- Rear half of the ball-shaped housing round a drone's camera. It tilts with the camera inside a fork.
- Datum: the ball's centre; x along the tilt axis, y forward, z up.
- Front half: meets this one at y = 0. It's a sphere of 68 mm with flat sides at x = ±25.5, wall 1.4 mm.
- Fork: its inner faces are at x = ±26.2. A motor 28 mm across enters along the tilt axis from one side.
- Camera frame: rear face at y = -13.5, 2.5 mm thick, with clearance holes at (x, z) = (12, 20) and (-12, -20). Screws of 2.2 x 9.5 mm pass from behind through this part and the frame into the front half.
- Fan: about 24 mm across, rear face at y = -27, drawing air from behind.
- Stay within 40 mm of the tilt axis.
- Handling loads only; outdoors, dry. 100,000 a year.

The front half settles the outside, so this one continues its sphere and flats, with the same 1.4 mm wall. I mould it in PC-ABS, tough enough for a housing that people hold, and part the mould at the rim. The flats lean a little so that it leaves the mould.

Two towers run from the ball's skin to the frame at y = -13.5. The screws go down wells in them, and their heads sit on 1.5 mm of plastic. A 9.5 mm screw then passes 1.5 mm here and 2.5 mm of frame, and has 5.5 mm left for the front half. The heads stay deep in the ball.

Each flat has half of a 31 mm opening, which clears the 28 mm motor by 1.5 mm all round.

Behind the fan are five slits of 19 x 2 mm, 190 mm² in all. The skin stands more than 5 mm behind the fan at the middle, so air can spread before it enters. Three short slits sit on each side above them.

The model, in CadQuery:

```python
"""Camera rear."""

import math
import cadquery as cq

COVE = 0.8
BALL_R = 34
BALL_SIDE = 25.5
REAR_SLITS_X, REAR_SLITS_Z = (17, 22), (12, 15, 18)
INLET, INLET_PITCH, INLETS = (19, 2), 3.6, 5  # behind the fan
WEB_Y = (-13.5, -11)
CAMERA_POSTS = [(12, 20), (-12, -20)]
CLEAR = 2.5
HEAD_ROOM = 4.7
TOWER_D = 7.4
BALL_WALL, BALL_OPENING = 1.4, 15.5


def tan(degrees):
    return math.tan(math.radians(degrees))


def peg(at, d, start, end, draft=0):
    """A round peg or hole, d across at its start; with draft it narrows toward its end."""
    base, way, length = cq.Vector(at[0], start, at[1]), cq.Vector(0, -1, 0), start - end
    if draft:
        return cq.Solid.makeCone(d / 2, d / 2 - length * tan(draft), length, base, way)
    return cq.Solid.makeCylinder(d / 2, length, base, way)


def ball(radius, flats):
    """The sphere between its two flat sides, which have draft."""
    sides = cq.Workplane("XY").polyline(flats).close().extrude(50, both=True)
    return cq.Workplane("YZ").sphere(radius).intersect(sides)


# the room inside, less the camera posts
side = BALL_SIDE - BALL_WALL
room = ball(BALL_R - BALL_WALL, [(1 - side, -57), (side - 1, -57), (side + 1, 57), (-side - 1, 57)])
for at in CAMERA_POSTS:
    room = room.cut(cq.Workplane(obj=peg(at, TOWER_D - 0.2, WEB_Y[0], -BALL_R, -1)))

# round the rims of the flat sides and the feet of the posts
room = (
    room.edges()
    .filter(lambda e: abs(e.Center().x) > 20 or (e.Center().y < WEB_Y[0] - 1.5 and e.geomType() != "LINE"))
    .fillet(COVE)
)

# the rear half of the ball
shell = ball(BALL_R, [(-BALL_SIDE, 0), (1 - BALL_SIDE, -57), (BALL_SIDE - 1, -57), (BALL_SIDE, 0)]).cut(room)

# side openings
shell = shell.cut(cq.Workplane("YZ").circle(BALL_OPENING).extrude(40, both=True))

# inlets and rear slits
slits = cq.Workplane("XZ", origin=(0, -10, 0))
inlets = slits.rarray(1, INLET_PITCH, 1, INLETS).rect(*INLET).extrude(BALL_R + 1 - 10)
rear_slits = (
    slits.pushPoints([(s * sum(REAR_SLITS_X) / 2, z) for s in (1, -1) for z in REAR_SLITS_Z])
    .rect(REAR_SLITS_X[1] - REAR_SLITS_X[0], 1.2)
    .extrude(BALL_R + 1 - 10)
)
shell = shell.cut(inlets).cut(rear_slits)

# screw holes through the camera posts
for at in CAMERA_POSTS:
    shell = shell.cut(cq.Workplane(obj=peg(at, HEAD_ROOM, WEB_Y[0] - 1.5, -BALL_R, -1)))
    shell = shell.cut(cq.Workplane(obj=peg(at, CLEAR, WEB_Y[0] + 1, WEB_Y[0] - 2)))

result = shell
```
